Each leg of a mask aligner's table stands on four rubber mounts, which soften the shaking of the floor. I need the plate that joins these mounts to one levelling foot.

Take the foot's axis and the lower faces of the mounts as datum. The mounts are 34 mm across, centred at ±24 mm both ways, each with an M8 socket in its lower face. The foot has an M16 stud on the axis, which may pass up between the mounts. The foot's hexagon ends 35 mm below the datum. The plate shares that space with a lock nut 8 mm high, and at least 10 mm must remain for lowering the table.

On an uneven floor two feet carry the 210 kg machine and a 100 N lean: (2,060 + 100) / 2 = 1,080 N each. The yearly need is 480, for a clean room.

The plate spreads one central load over four mounts and must leave height for levelling. A flat piece of mild steel, laser-cut and then tapped, is enough.

**Outline.** The mounts reach 24 + 17 = 41 mm from the axis. A square of 86 mm covers them with 2 mm to spare on each side.

**Thickness.** At 12 mm the M16 thread has six turns in the plate. Of the 35 mm below the mounts, 35 - 12 - 8 = 15 mm stays free for lowering.

**Strength.** Across the middle, half the load acts 24 mm out, and the stud's hole leaves 70 mm of width: 540 × 24 / (70 × 12² / 6) = 8 N/mm².

**Holes.** Four 9 mm holes let M8 screws reach the mounts from below. The foot screws into the plate itself, and the lock nut then fixes the height.

The plate is powder-coated, with the thread masked.

CAD program (OpenSCAD, mm):

```openscad
// Sole plate, the way up it stands: z = 0 is its underside, on the foot's axis; the mounts' lower faces lie at z = SOLE_T.

$fn = 96;

eps = 0.01;

CLEARANCE_M8 = 9;
FOOT_PLATE = 86;
SOLE_T = 12;
CORNER_R = 4;
BORE_D = 16;
BUFFERS = [for (x = [-24, 24], y = [-24, 24]) [x, y]];

module oblong(w, d, r) {
    offset(r) square([w - 2 * r, d - 2 * r], center = true);
}

module drill(d, depth) {
    translate([0, 0, -eps]) cylinder(d = d, h = depth + 2 * eps);
}

module sole_plate() {
    difference() {
        linear_extrude(SOLE_T) oblong(FOOT_PLATE, FOOT_PLATE, CORNER_R);
        for (p = BUFFERS) translate(p) drill(CLEARANCE_M8, SOLE_T);
        drill(BORE_D, SOLE_T);
    }
}

sole_plate();
```
